The motor's pinion drives this gear, the first reduction in a servo gear unit.

- Pinion: 23 teeth, module 1, 20 degrees, right-hand helix of 20.36 degrees, no profile shift, 12 mm wide, 40 mm away, at up to 4,500 rpm. Reduction about 2.26.
- Both gears are cut 0.05 mm thin for play.
- Its shaft has a seat of 20.04 mm, a key 6 x 6 x 10 and a 24 mm collar behind, against which the wheel rests.
- The wheel is held in the housing from above while the shaft is pressed in from behind. It may be warmed to 160 C.
- In front, another shaft's end stands 3 mm away.
- Peak torque 9.2 N m, reversing; oil splash; no flank grinding.
- 3,000 a year.

52 teeth against 23 give 2.26. The helix is left-hand, to match the pinion.

At peak the teeth carry 9.2 N m / 27.7 mm = 330 N over an 11 mm face, which is 30 MPa at module 1 before form factors. Strength is not the issue here. Speed and endless reversals wear the flanks, so I use carburised 16MnCr5, hobbed before hardening and ground only in the bore.

The wheel is a plain disc without a hub. The 20 mm bore is 0.04 mm under its seat, and with a friction of 0.12 that fit holds about 130 N m, far above the peak. A hub would only fill the narrow gap in front. The keyway is 6 mm wide and 2.8 mm deep.

At 160 C the bore grows by about 0.034 mm. The last few microns take a light press, which the collar behind the wheel stops at the right place.

The model, in CadQuery:

```python
"""First wheel."""

import math
import cadquery as cq

LEAD = 0.5  # lead-in chamfer
KEY_WIDTH, KEY_HUB_DEPTH = 6, 2.8
FIRST_CENTRES = 40
FIRST_SEAT_D = 20

module = 1
pinion_teeth, teeth = 23, 52
width = 11
backlash = 0.05
helix = -math.acos(module * (pinion_teeth + teeth) / 2 / FIRST_CENTRES)  # makes up the centre distance

pitch = module * teeth / math.cos(helix) / 2
tip = pitch + module
root = tip - 2.25 * module
step = 360 / teeth
twist = math.degrees(width * math.tan(helix) / pitch)


def polar(radius, angle):
    return radius * math.cos(math.radians(angle)), radius * math.sin(math.radians(angle))


def involute(angle):
    return math.tan(angle) - angle


def half(r):
    """Half the angle of a tooth at radius r, in degrees."""
    pressure = math.atan(math.tan(math.radians(20)) / math.cos(helix))
    base = pitch * math.cos(pressure)
    at_pitch = math.pi / 2 / teeth - backlash / 2 / pitch
    return math.degrees(at_pitch + involute(pressure) - involute(math.acos(min(base / r, 1))))


def tooth_section():
    """Involute teeth, 20 degrees, in the transverse plane; one tooth stands on +X."""
    flank = [(r, half(r)) for r in (root + (tip - root) * k / 6 for k in range(7))]
    section = cq.Workplane("XY").moveTo(*polar(root, -half(root)))
    for k in range(teeth):
        turn = k * step
        section = (
            section
            .spline([polar(r, turn - a) for r, a in flank[1:]], includeCurrent=True)
            .threePointArc(polar(tip, turn), polar(tip, turn + half(tip)))
            .spline([polar(r, turn + a) for r, a in reversed(flank[:-1])], includeCurrent=True)
            .threePointArc(polar(root, turn + step / 2), polar(root, turn + step - half(root)))
        )
    return section.close()


bore_r = FIRST_SEAT_D / 2

# bore, with a lead-in at each end
bore = (
    cq.Workplane("XZ")
    .polyline([
        (0, 0),
        (bore_r + LEAD, 0),
        (bore_r, LEAD),
        (bore_r, width - LEAD),
        (bore_r + LEAD, width),
        (0, width),
    ])
    .close()
    .revolve(360, (0, 0, 0), (0, 1, 0))
)

# The broached keyway in a hub, on its +X side.
keyway = cq.Workplane("XY").box(bore_r + KEY_HUB_DEPTH, KEY_WIDTH, width, centered=(False, True, False))

result = tooth_section().twistExtrude(width, twist).cut(bore).cut(keyway)
```
